- This is the fixed post on which a small sieve turns, in a channel with 55 mm of water-based liquid.
- All heights are from the channel floor, on the post's axis.
- Floor: flat, with a round-ended locating key 7 × 3.5 mm, 1.2 mm high, long side across the channel. The post is bonded here.
- Sieve sleeve: must hang with its underside at 4 mm. Its bore is 14 mm up to 10 mm, narrows to 11.5 mm at 20 mm, and stays so up to a land at 54 mm. The land is 4 mm thick with a 7.7 mm bore, and has a 0.7 mm chamfer below.
- Cap: its socket is 7.5 mm round with flats 6 mm apart, facing along the channel. The socket's floor belongs at 63.3 mm, its mouth at 58.8 mm.
- Load: a brief 50 N push along the channel, 63.4 mm up.
- Printing holds 0.25 mm; fine writing tracks should show.
- 20 a year.

A finger's push decides the post, so it fills the sleeve as far as the clearances allow. It is 13.3 mm across at the lower journal and 10.5 mm from 20 mm up. There 50 N gives 50 × 43.4 / 114 = 19 MPa, against about 45 MPa for printed resin. R2 at the root and R1 at the neck ease the corners.

The flat shoulder at 54 mm carries the sleeve's land. The 7 mm neck guides it with 0.7 mm of play, as does the lower journal. That leaves 0.2 mm when post and bore are each 0.25 mm off.

The foot is 38 mm across, and its bond is to be tested under the push. At 2 mm thick it stays 2 mm below the sleeve. A socket underneath, 0.5 mm larger than the key, leaves room for glue.

Flats 5.5 mm apart set the cap's direction and run out in a radius. Resin printing on the foot keeps the post round and the shoulder free of supports. Rings 0.06 mm deep on the foot are to show the tracks, if the print resolves them.

The part in OpenSCAD (millimetres):

```openscad
// Stator.

$fn = 128;

WING_H = 57;
RIPPLE = 0.03;  // half the depth of the writing tracks on the foot
SLEEVE_GAP = 2;  // over the foot
JOURNAL_BORE = 14;  // the bore widens to the lower journal
JOURNAL_H = 6;
FLARE_H = 10;
LAND_Z = 50;  // the rotor hangs by this land on the post's shoulder
LAND_H = 4;
RUNNING_PLAY = 0.7;  // on the diameter, at both journals
LEAD_IN = 0.4;
FOOT_D = 38;
FOOT_T = 2;
FOOT_EDGE_R = 1;
FOOT_RINGS = 6;
FOOT_RINGS_FROM_D = 21;
JOURNAL_D = JOURNAL_BORE - RUNNING_PLAY;  // as stout as the sleeve allows, against a finger's push
POST_D = 10.5;
POST_ROOT_R = 2;
NECK_D = 7;  // upper journal, blended into the thrust shoulder
NECK_ROOT_R = 1;
NECK_FLATS = 5.5;  // clock the cap
FLATS_ROOT_R = 0.7;
KEY_L = 7;  // locates the foot on the channel floor
KEY_W = 3.5;
KEY_H = 1.2;
GLUE_PLAY = 0.5;
HUB_DROP = WING_H - LAND_Z - LAND_H;
POST_IN_CAP = 1.5;
END_PLAY = 0.8;

ARC_STEPS = 12;
RIPPLE_STEPS = 4;
eps = 0.01;

foot_r = FOOT_D / 2;
journal_r = JOURNAL_D / 2;
neck_r = NECK_D / 2;
sleeve = FOOT_T + SLEEVE_GAP;
journal = sleeve + JOURNAL_H;
shoulder = sleeve + LAND_Z;
top = sleeve + WING_H + END_PLAY + POST_IN_CAP;

function arc(centre, r, from, to) = [
    for (i = [0 : ARC_STEPS])
        let (a = from + (to - from) * i / ARC_STEPS)
        centre + r * [cos(a), sin(a)]
];

// A row of tangent arcs at height z, which begins and ends with a ridge; its end point is left to the next curve
function ripples(start, end, z, ridges, height) =
    let (
        arcs = 2 * ridges - 1,
        step = (end - start) / arcs,
        r = (step * step / 4 + height * height) / (2 * height),
        half = asin(step / 2 / r)
    )
    [
        for (k = [0 : arcs - 1], i = [0 : RIPPLE_STEPS - 1])
            let (
                side = k % 2 == 0 ? 1 : -1,
                a = half * (2 * i / RIPPLE_STEPS - 1)
            )
            [start + step * (k + 0.5) + r * sin(a),
             z + side * (height - r + r * cos(a))]
    ];

// Foot with its concentric tracks; the post tapers from its lower journal, and its neck leads the sleeve on
module body() {
    rotate_extrude()
        polygon(concat(
            [[foot_r, 0], [0, 0], [0, top], [neck_r - LEAD_IN, top], [neck_r, top - LEAD_IN]],
            arc([neck_r + NECK_ROOT_R, shoulder + NECK_ROOT_R], NECK_ROOT_R, 180, 270),
            [[POST_D / 2, shoulder], [POST_D / 2, journal + FLARE_H], [journal_r, journal]],
            arc([journal_r + POST_ROOT_R, FOOT_T + POST_ROOT_R], POST_ROOT_R, 180, 270),
            ripples(FOOT_RINGS_FROM_D / 2, foot_r - FOOT_EDGE_R, FOOT_T, FOOT_RINGS, RIPPLE),
            arc([foot_r - FOOT_EDGE_R, FOOT_T - FOOT_EDGE_R], FOOT_EDGE_R, 90, 0)
        ));
}

// Flats for the cap, which run out in a radius
module flats() {
    height = 2 * (POST_IN_CAP + HUB_DROP + END_PLAY);
    for (side = [-1, 1])
        translate([0, side * (NECK_FLATS + NECK_D) / 2, top])
            rotate([90, 0, 90])
                linear_extrude(height = NECK_D, center = true)
                    offset(r = FLATS_ROOT_R)
                        square([NECK_D - 2 * FLATS_ROOT_R, height - 2 * FLATS_ROOT_R], center = true);
}

// Socket for the key on the floor
module socket() {
    translate([0, 0, -eps])
        linear_extrude(height = KEY_H + GLUE_PLAY + eps)
            hull()
                for (side = [-1, 1])
                    translate([side * (KEY_L - KEY_W) / 2, 0])
                        circle(d = KEY_W + GLUE_PLAY);
}

difference() {
    body();
    flats();
    socket();
}
```
